Where the drive shaft of a vegetable peeler comes up through the wet chamber floor, a fixed part must hold the shaft seal and centre the bearing housing below. Heights count from the floor's underside.
- Floor: stainless 304, 2 mm thick, flat to radius 55 mm, with a 40.2 mm hole. The joint must be watertight for good.
- Shaft: 16 mm, 330 rpm.
- Lip seal 16 x 30 x 7, fitted and replaced from below, lying between -4 and +3 mm.
- A V-ring on the shaft needs a flat, smooth face at +5 mm, out to radius 12.5 mm.
- Bearing housing: its top face lies at 0, with a 40 mm bore, 10 mm deep. It must run true to the seal.
- The disc's hub turns above +12 mm.
- Water, starch and grit from above, no pressure.
- 2,000 a year.

Since the joint must be watertight for good and the floor is 304, the cap is 304 too and is welded in. It is turned from bar, with seal bore and pilot cut in one chucking, because the housing must run true to the seal.

A 50 mm flange lies on the floor and covers the 40.2 mm hole by 4.9 mm all round, which gives the weld its seat. Its top slopes from 5 mm down to 4 mm at the edge, so water runs outward.

The pilot is 39.96 mm across and reaches 5 mm below the floor: 0.04 mm of play in the housing's bore. Inside it, a 30 mm seat takes the seal up against a 2 mm roof, with a chamfer at the mouth to lead it in. The roof's other side is the V-ring's face. Its 18 mm hole clears the shaft by 1 mm all round.

CAD program (CadQuery, mm):

```python
"""Seal cap."""

import cadquery as cq

FLOOR_T = 2
SEAL_D = 30
SHAFT_HOLE = 18
CAP_D, CAP_TOP, CAP_ROOF, PILOT_D, PILOT_END = 50, 5, 3, 40, -5  # the seal's cap in the floor; its pilot centres the housing


def turned(*outline):
    """A solid of revolution from (radius, height) corners."""
    return cq.Workplane("XZ").polyline(outline).close().revolve(360, (0, 0, 0), (0, 1, 0))


PILOT_R = PILOT_D / 2 - 0.02
CAP_OUTSIDE = [(PILOT_R - 0.6, PILOT_END), (PILOT_R, PILOT_END + 1), (PILOT_R, FLOOR_T), (CAP_D / 2, FLOOR_T)]
CAP_INSIDE = [(SEAL_D / 2 + 0.3, PILOT_END), (SEAL_D / 2, PILOT_END + 1), (SEAL_D / 2, CAP_ROOF), (SHAFT_HOLE / 2, CAP_ROOF)]
CAP_SLOPE = [(PILOT_D / 2, CAP_TOP), (CAP_D / 2, 2 * FLOOR_T)]

result = turned(*CAP_OUTSIDE, *CAP_SLOPE[::-1], (SHAFT_HOLE / 2, CAP_TOP), *CAP_INSIDE[::-1])
```
